- Keeps a small transformer from moving or rattling inside a microphone, whichever way up it is held.
- Datum: the plane of two flat rail faces, midway between them.
- Transformer: 20 g, 15 mm wide and 18 mm long, standing 10.5 mm proud of the plane.
- A foam pad, 12 × 8 mm and 3 mm thick, goes on top of it and works best squeezed to 2 mm.
- The rails are tapped M2 at 11.5 mm either side of the middle. The screw heads are 4 mm across.
- Room: a tube of 37 mm bore slides over everything. Its axis lies 2.5 mm behind the plane.
- 2,000 a year; no further treatment wanted after forming.

Holding 20 g against foam takes little force, so thin sheet will do. I choose 0.5 mm galvanised steel, cut flat by laser and bent into a hat shape. It arrives already protected against rust.

The inside height is 10.5 + 2 = 12.5 mm, which squeezes the foam by a third. Inside it is 15.8 mm wide, so the transformer has 0.4 mm of play each side and the foam does the holding. The width of 8 mm matches the pad.

The top corners decide whether the tube still slides on. They lie 8.4 mm out and 15.5 mm from the tube's axis, so at a radius of 17.6 mm, against 18.5 mm.

The feet end 14.5 mm from the middle, 3 mm beyond the centres of the 2.2 mm holes. With a 0.5 mm inside bend radius, the screw heads sit flat, 0.6 mm clear of the bends.

The model, in FreeCAD:

```python
"""Strap."""

from math import cos, radians, sin

import FreeCAD as App
import Part
from FreeCAD import Vector

CLEAR = {1.6: 1.8, 2: 2.2, 2.5: 2.7, 3: 3.4, 4: 4.5, 5: 5.5}
RAIL_DEPTH = 5
WEB_T = 2
CAN = (15, 12, 18)
CAN_PLAY = 0.4
PAD_GAP = 2
STRAP_T, STRAP_R, STRAP_W, STRAP_L, STRAP_SCREWS = 0.5, 0.5, 8, 29, 23


def circle_of(count, d, start=0):
    return [(d / 2 * cos(a := radians(start + 360 * k / count)), d / 2 * sin(a)) for k in range(count)]


def edges_at(shape, points):
    """Edges along Y whose middles lie at the given (x, z) points."""
    middles = [Vector(x, 0, z) for x, z in points]
    return [e for e in shape.Edges if any(e.CenterOfMass.distanceToPoint(m) < 1e-4 for m in middles)]


STRAP_SIDE, STRAP_RISE = (CAN[0] + STRAP_T) / 2 + CAN_PLAY, CAN[1] + PAD_GAP - (RAIL_DEPTH - WEB_T) / 2
STRAP_HALF = [
    (STRAP_SIDE - STRAP_T / 2, STRAP_RISE),
    (STRAP_SIDE - STRAP_T / 2, 0),
    (STRAP_L / 2, 0),
    (STRAP_L / 2, STRAP_T),
    (STRAP_SIDE + STRAP_T / 2, STRAP_T),
    (STRAP_SIDE + STRAP_T / 2, STRAP_RISE + STRAP_T),
]
STRAP_LINE = STRAP_HALF + [(-x, z) for x, z in STRAP_HALF[::-1]]

profile = Part.makePolygon([Vector(x, -STRAP_W / 2, z) for x, z in STRAP_LINE + STRAP_LINE[:1]])
strap = Part.Face(profile).extrude(Vector(0, STRAP_W, 0))

# inside of the bends first, then the outside
inside = [STRAP_LINE[i] for i in (0, 4, 7, 11)]
outside = [STRAP_LINE[i] for i in (1, 5, 6, 10)]
strap = strap.makeFillet(STRAP_R, edges_at(strap, inside))
strap = strap.makeFillet(STRAP_R + STRAP_T, edges_at(strap, outside))

holes = [Part.makeCylinder(CLEAR[2] / 2, STRAP_T, Vector(x, y, 0)) for x, y in circle_of(2, STRAP_SCREWS)]

result = strap.cut(holes)
Part.show(result)
```
